An upright aluminium plate, 4.76 mm thick, carries an armrest and a latch inside a vehicle's cabin, and must stand 20 mm off a 40 mm square column. Design the piece that joins plate and column. It is fixed to the plate for good, but comes off the column with it: two M8 x 55 screws pass through the column from its far side, 95 mm apart, one above the other on the column's middle line. A hexagon standoff, 10 mm across its flats, sticks out of the column on the same line, 75 mm above the lower screw, and must pass through. A rider pushing himself up puts 80 N m on the joint, in the plane of the plate. Ten a year.

The gap sets the thickness, so a slice of 40 x 20 mm flat bar needs only sawing and drilling. It is 6061-T6, because it is welded to an aluminium plate and coated with it.

The M8 screws come from the far side of the column, where a hexagon key can reach, and 15 mm of each is left for this block. Both holes are therefore tapped right through, and no nut has to be held behind the plate. They share the rider's push as a couple: 80,000 / 95 = 840 N a screw, which friction under a tightened M8 carries.

At 125 mm long, the block has 15 mm of metal beyond each screw's centre. Its 40 mm width matches the column, so the load spreads over the whole face. A plain 14 mm hole between the threads lets the standoff through; its hexagon measures 11.5 mm across the corners.

The model, in CadQuery:

```python
"""Console block."""

import cadquery as cq

PANEL_BOLT_Z, CONSOLE_BOLT_Z = (300, 650), (575, 670)
CONSOLE_BLOCK = (20, 40, 125)

CONSOLE_BLOCK_Z = sum(CONSOLE_BOLT_Z) / 2

result = (
    cq.Workplane("XY")
    .box(*CONSOLE_BLOCK)
    .faces(">X")
    .workplane(origin=(0, 0, 0))
    .pushPoints([(0, z - CONSOLE_BLOCK_Z) for z in CONSOLE_BOLT_Z])
    .hole(8)  # tapped
    .pushPoints([(0, PANEL_BOLT_Z[1] - CONSOLE_BLOCK_Z)])
    .hole(14)  # through
)
```
